This part receives a robot vacuum's lift-out dust bin and leads air to the fan and dust to the dock.

Datum: robot's centre (x left, y rearward), top of its floor plate.
- Bin on the plate: 196.6 × 52 mm at 54.4 mm height, centre y 43, tapering 0.7° downward. A 22 × 5.8 mm recess marks its right end; it must not fit reversed.
- Inlet 60 × 16 mm, front, height 35; a rubber flange, 68.4 × 22.4 mm, meets it at y 13.1.
- Outlet 72 × 13 mm, rear, height 11.5.
- Dust port 18 × 27 mm, left, y 54.5, height 18.5; body wall at radius 172.6.
- Fan inlet above (0, 112); foam ring 44/30 mm seated at height 23. Fan feet at 27.5: (±39, 103), (24, 79).
- Plate screws, 2.9 mm: (0, 78), (150, 39.5), (−128, 55).
- Deck above at 53.5.
- The plate closes this part below, with a bead of sealant under the ducts' walls. Its sills, 5 mm high at the outlet and 3.4 mm at the dust duct's mouth, complete the seats of the bin's gaskets.
- Suction 8 kPa. No finger may reach the fan.
- 50,000 a year.

One ABS moulding combines the well and both ducts, so there are no joints between them to leak. It has no floor: the robot's plate closes everything below, and the suction duct's core can leave that way. The well widens upward, so its core leaves through the top. Slides form the inlet and the dust duct.

The well's walls taper with the bin and keep about 1.5 mm from its front and rear for gaskets. They are 2.9 mm thick at the foot and 1.6 mm at the rim.

The suction duct runs back under the fan. Its 2 mm roof has a 29 mm hole. At 8 kPa some 3,500 mm² of roof is pulled down with 28 N, which the centre screw boss below it helps to carry. Three bosses on top hold the fan.

Seven bars, 9 mm apart, hang across the suction mouth. Their gaps of 7 to about 8 mm stop adult fingers; a small child's is to be tested.

On the right wall a key enters the bin's recess and blocks a reversed bin. Two ribs press the bin toward the dust port.

The model, in FreeCAD:

```python
"""Bin well. The bin's well with the suction duct behind it and the dock's dust duct at its left. The chassis floor closes both ducts.
z counts from the ground, so the top of the floor plate, the brief's datum, lies at z = 19 (FLOOR_Z)."""

import FreeCAD as App
import Part
from FreeCAD import Vector
from math import copysign, radians, tan

WALL = 2
DRAFT, BORE_DRAFT = 0.7, 0.55
SHUT = 4                                       # draft of edges at which a mould's halves shut on each other
BLEND = WALL / 2
LEAD_IN = 0.3
BIG = 2.9                                      # thread-forming screws for plastics
BOSS = {BIG: 6.2}
PILOT = {BIG: 2.3}
BODY_R = 175
FLOOR_Z = 19
DECK_Z = 75
SPOUT_SIZE = (60, 14)
WELL_X, WELL_Y, WELL_WALL, WELL_TOP = 101.9, (13.3, 72.7), 2.9, 72.3
BIN_X = 98.3
BIN_Y = (17, 69)
BIN_TOP = 73.4
INLET_Z, INLET_SIZE, OUTLET_Z, OUTLET_SIZE = 54, (60, 16), 30.5, (72, 13)
FAN_BARS, FAN_BAR_PITCH, FAN_BAR_T, FAN_BAR_Y = 7, 9, 1.9, (70.8, 76)    # across the suction mouth, set back from the bin's gasket
RECESS_DEEP = 5.8
BIN_KEY_Z = 48
PORT_Y, PORT_Z, PORT_SIZE = 54.5, 37.5, (18, 27)
FAN = (0, 112)
DUCT_Z = 42
FAN_Z = (46.5, 61.5)
FAN_SCREWS = [(39, 103), (-39, 103), (24, 79)]
WELL_SCREWS = [(0, 78), (150, 39.5), (-128, 55)]

UP = Vector(0, 0, 1)
DIAGONAL = Vector(1, 1, 1)                     # a turn of 120 about it takes x to y, y to z and z to x


def lean(height, draft=DRAFT):
    """What a drafted wall moves over this height."""
    return abs(height) * tan(radians(draft))


def disc(d, places, start, end):
    """Drafted round posts along z, of diameter d at start. They narrow toward the end."""
    way = Vector(0, 0, copysign(1, end - start))
    return [Part.makeCone(d / 2, d / 2 - lean(end - start), abs(end - start), Vector(x, y, start), way) for x, y in places]


def wedge(u0, u1, v0, v1, start, end, du, dv):
    """A block along z. Its sides move in by du and dv from start to end."""
    (z0, a0, b0), (z1, a1, b1) = sorted([(start, 0, 0), (end, du, dv)])
    block = Part.makeWedge(v0 + b0, z0, u0 + a0, u0 + a1, v0 + b1,
                           v1 - b0, z1, u1 - a0, u1 - a1, v1 - b1)
    return block.rotated(Vector(), DIAGONAL, 120)


def prism(u0, u1, v0, v1, start, end, taper=DRAFT, r=0):
    """A rectangle, its corners rounded by r, extruded along z from start to end. It narrows toward the end."""
    d = lean(end - start, taper)
    if not r:
        return wedge(u0, u1, v0, v1, start, end, d, d)
    parts = [wedge(u0, u1, v0 + r, v1 - r, start, end, d, 0),
             wedge(u0 + r, u1 - r, v0, v1, start, end, 0, d)]
    for u, v, angle in ((u1 - r, v1 - r, 0), (u0 + r, v1 - r, 90), (u0 + r, v0 + r, 180), (u1 - r, v0 + r, 270)):
        at = Vector(u, v, start)
        parts.append(Part.makeCone(r, r - d, end - start, at, UP, 90).rotated(at, UP, angle))
    return parts[0].multiFuse(parts[1:]).removeSplitter()


def pilots(places, mouth, bottom, screw=BIG):
    """Drafted pilot holes with a lead-in."""
    r, lead = PILOT[screw] / 2, copysign(LEAD_IN, bottom - mouth)
    depth = abs(bottom - mouth)
    narrow = r - depth * tan(radians(BORE_DRAFT))
    way = Vector(0, 0, lead)
    tools = []
    for x, y in places:
        tools.append(Part.makeCone(r + LEAD_IN, r, LEAD_IN, Vector(x, y, mouth), way))
        tools.append(Part.makeCone(r, narrow, depth - LEAD_IN, Vector(x, y, mouth + lead), way))
    return tools


def suction_duct(top, less=0):
    box = prism(less - 42.6, 42.6 - less, WELL_Y[1] - 6, 107 - less, FLOOR_Z, top, r=4 - less)
    drum = disc(60 - 2 * less, [FAN], FLOOR_Z, top)[0].rotated(Vector(FAN[0], FAN[1], 0), UP, -90)
    return box.fuse(drum).removeSplitter()


DUST_TOP = PORT_Z + PORT_SIZE[1] / 2 + WALL


def dust_duct():
    half = PORT_SIZE[0] / 2 + WALL + 0.5
    duct = prism(WELL_X - 6, 190, PORT_Y - half, PORT_Y + half, FLOOR_Z, DUST_TOP)
    return duct.common(disc(2 * (BODY_R - WALL - 0.5), [(0, 0)], FLOOR_Z, DECK_Z)[0])


BELLOWS_Y, STRETCH = WELL_Y[0] - 0.2, 0.3


def bellows_seat():
    """The seat of the flange of the rubber bellows before the inlet."""
    more, deep = 4 - STRETCH + 1, 1.5
    w, h = SPOUT_SIZE[0] + 2 * more, SPOUT_SIZE[1] + 2 * more
    seat = Part.makeBox(w, deep, h, Vector(-w / 2, BELLOWS_Y, INLET_Z - h / 2))
    return seat.makeFillet(3 + more, [e for e in seat.Edges if abs(e.Length - deep) < 0.01])


def well_room():
    return prism(WELL_WALL - WELL_X, WELL_X - WELL_WALL, WELL_Y[0] + WELL_WALL, WELL_Y[1] - WELL_WALL,
                 FLOOR_Z - 1, WELL_TOP + 1, -DRAFT, 2.5)


def suction_mouth():
    """Of the size of the bin's outlet; a sill on the chassis closes it below."""
    (w, h), rear = OUTLET_SIZE, WELL_Y[1]
    half = w / 2 + lean(OUTLET_Z - h / 2 - FLOOR_Z, SHUT)
    return prism(-half, half, rear - WELL_WALL - 1.4, rear + 2.5, FLOOR_Z, OUTLET_Z + h / 2, SHUT)


def suction_room():
    top = DUCT_Z - WALL
    room = suction_duct(top, WALL).common(prism(-60, 60, WELL_Y[1] + 0.3, 200, FLOOR_Z, top))
    return room.makeFillet(BLEND, [e for e in room.Edges if e.BoundBox.ZMin > top - 0.01])


def dust_bore():
    """It widens from the well outward, and is open below."""
    half = PORT_SIZE[0] / 2 + 0.1
    bore = prism(PORT_Y - half, PORT_Y + half, 0, DUST_TOP - WALL - 0.4, WELL_X - 6, 2 * WELL_X, -BORE_DRAFT, BLEND)
    return bore.rotated(Vector(), DIAGONAL, 120)


def inlet_bore():
    w, h = INLET_SIZE[0] / 2 + 0.2, INLET_SIZE[1] / 2 + 0.2
    bore = prism(INLET_Z - h, INLET_Z + h, -w, w, BELLOWS_Y - 1, WELL_Y[0] + 4, 2, 4 + 0.2)
    return bore.rotated(Vector(), DIAGONAL, -120)


BARB_Y = sum(BIN_Y) / 2

centre, left, right = WELL_SCREWS

# the well and the suction duct, blended where the well's wall rises from the duct
part = prism(-WELL_X, WELL_X, WELL_Y[0], WELL_Y[1], FLOOR_Z, WELL_TOP, r=5)
part = part.fuse(suction_duct(DUCT_Z)).removeSplitter()
rear = WELL_Y[1] - lean(DUCT_Z - FLOOR_Z)
part = part.makeFillet(BLEND, [e for e in part.Edges
                               if abs(e.CenterOfMass.z - DUCT_Z) < 0.01 and abs(e.CenterOfMass.y - rear) < 0.01])

part = part.multiFuse([
    dust_duct(),
    prism(right[0], 1 - WELL_X, right[1] - 1, right[1] + 1, FLOOR_Z, FLOOR_Z + 7),
    prism(left[0] - 1, left[0] + 1, left[1], left[1] + 4.5, FLOOR_Z, FLOOR_Z + 7),
    bellows_seat(),
]).removeSplitter()

# the rooms and the fan's hole
for room in (suction_mouth(), suction_room(), dust_bore(), well_room(), inlet_bore()):
    part = part.cut(room)
part = part.cut(Part.makeCylinder(29 / 2, WALL, Vector(FAN[0], FAN[1], DUCT_Z - WALL))).removeSplitter()

inner = []
for i in range(FAN_BARS):    # keep fingers from the fan while the bin is out
    x = (i - (FAN_BARS - 1) / 2) * FAN_BAR_PITCH
    inner.append(prism(x - FAN_BAR_T / 2, x + FAN_BAR_T / 2, FAN_BAR_Y[0], FAN_BAR_Y[1],
                       DUCT_Z - WALL, OUTLET_Z - OUTLET_SIZE[1] / 2 + 0.5))
guide = BIN_X - lean(BIN_TOP - FLOOR_Z) + 0.1
for y in (BIN_Y[0] + 8, BIN_Y[1] - 8):    # hold the bin against the dust port's gasket
    inner.append(prism(1 - WELL_X, -guide, y - 1.5, y + 1.5, FLOOR_Z, 50))
inner.append(prism(1 - WELL_X, RECESS_DEEP - BIN_X - 0.6, BARB_Y - 1.4, BARB_Y + 1.4, FLOOR_Z, BIN_KEY_Z))    # a bin that is turned round stops on this key

# screw bosses
inner += disc(BOSS[BIG] + 0.2, [left, right], FLOOR_Z, FLOOR_Z + 9.6)
inner += disc(BOSS[BIG] + 0.3, [centre], DUCT_Z - WALL, FLOOR_Z)
inner += disc(BOSS[BIG] - 0.4, FAN_SCREWS, DUCT_Z - WALL, FAN_Z[0] - 9.6)
inner += disc(BOSS[BIG] + 2 * lean(FAN_Z[0] - DUCT_Z), FAN_SCREWS, DUCT_Z, FAN_Z[0])
part = part.multiFuse(inner).removeSplitter()

bores = pilots([left, right], FLOOR_Z, FLOOR_Z + 8.2)
bores += pilots([centre], FLOOR_Z, DUCT_Z - WALL)
bores += pilots(FAN_SCREWS, FAN_Z[0], FAN_Z[0] - 8.2)
for bore in bores:
    part = part.cut(bore)

result = part.removeSplitter()
Part.show(result)
```
